We're short of buoyancy high up on a small ROV. Design the block that supplies it: at least 4.5 kg of net lift in sea water, still the same after dives to 30 m.

It sits between two top rails with inner faces 280 apart, on two crossbars 20 × 20 with level tops. The datum is the front bar's centre line and the tops of the bars. The rear bar is centred 150 aft. The crown of the hull's tube lies 28 below the datum plane, but the hull's rear flange, from 190 to 230 aft, reaches to 1 below it.

Two things need room. A flange nut on the centre line, 185 aft, must be reached from above with fingers and a spanner. A lifting eye on the centre line, 285 aft, swivels and sweeps a radius of 20. The frame's stern member begins 270 aft. The block must come off with hand tools. Quantity: five a year.

Lift that survives 30 m calls for rigid closed-cell foam. PVC foam of 80 kg/m³ is good for 40 m and mills easily.

The block is 268 × 278 × 65, with 6 to spare at each rail and 2 at the stern member. A belly 120 long and 20 deep uses the space between the bars and keeps 8 off the hull's tube. Aft of the rear bar the underside stays flat, and passes 1 above the flange. Less its holes that makes about 5.3 litres, and 5.3 × (1.025 − 0.08) = 5 kg.

A 56 mm well gives fingers and a spanner a way to the nut. A scallop of radius 25 in the aft edge leaves the eye 5 all round. Twelve 8 mm holes lie along the edges of the bars, so cable ties can bind block and bars together; cutting them frees it. The upper edges are rounded by 6 and the upright corners by 12.

The part in FreeCAD (millimetres):

```python
"""Float. y points aft and z up; the origin lies 129 aft of the front bar's centre line, level with the tops of the bars.
FLOAT_Y, BEARER_YS, WELL_Y and STERN_Y count from the frame's bow, 460 ahead of that centre line."""

import FreeCAD as App
import Part
from FreeCAD import Vector

PROFILE = 30
FRAME_L = 760
STERN_Y = FRAME_L - PROFILE / 2
FLOAT_W, FLOAT_L, FLOAT_H, FLOAT_Y, FLOAT_EDGE = 268, 278, 65, 450, 6
BEARER = 20
BEARER_YS = (FLOAT_Y + BEARER / 2, 610)
BELLY_L, BELLY_Y = 120, (BEARER_YS[0] + BEARER_YS[1] - FLOAT_L) / 2 - FLOAT_Y  # hangs between the bearers
WELL_D, WELL_Y = 56, 645  # fingers and a spanner reach the rear flange's top nut through it
FLOAT_TIE_XS, TIE_HOLE_D = (-116, -50, 50, 116), 8
EYE_ROOM_D = 50  # a scallop in the float's aft edge, in which the eye swivels with its lanyard
TIE_HOLES = [(x, y - FLOAT_Y - FLOAT_L / 2) for x in FLOAT_TIE_XS for y in (BEARER_YS[0] + BEARER / 2, BEARER_YS[1] - BEARER / 2, BEARER_YS[1] + BEARER / 2)]
WELL_AT, EYE_ROOM_AT = [(0, y - FLOAT_Y - FLOAT_L / 2) for y in (WELL_Y, STERN_Y)]


def hole(diameter, at):
    return Part.makeCylinder(diameter / 2, FLOAT_H + BEARER + 2, Vector(at[0], at[1], -BEARER - 1))


block = Part.makeBox(FLOAT_W, FLOAT_L, FLOAT_H, Vector(-FLOAT_W / 2, -FLOAT_L / 2, 0))
upright_edges = [e for e in block.Edges if abs(e.CenterOfMass.z - FLOAT_H / 2) < 0.01]
block = block.makeFillet(2 * FLOAT_EDGE, upright_edges)
top_edges = [e for e in block.Edges if e.CenterOfMass.z > FLOAT_H - 0.01]
block = block.makeFillet(FLOAT_EDGE, top_edges)

belly = Part.makeBox(FLOAT_W, BELLY_L, BEARER, Vector(-FLOAT_W / 2, BELLY_Y - BELLY_L / 2, -BEARER))
block = block.fuse(belly).removeSplitter()

holes = [hole(TIE_HOLE_D, at) for at in TIE_HOLES]
holes.append(hole(WELL_D, WELL_AT))
holes.append(hole(EYE_ROOM_D, EYE_ROOM_AT))

result = block.cut(holes)
Part.show(result)
```
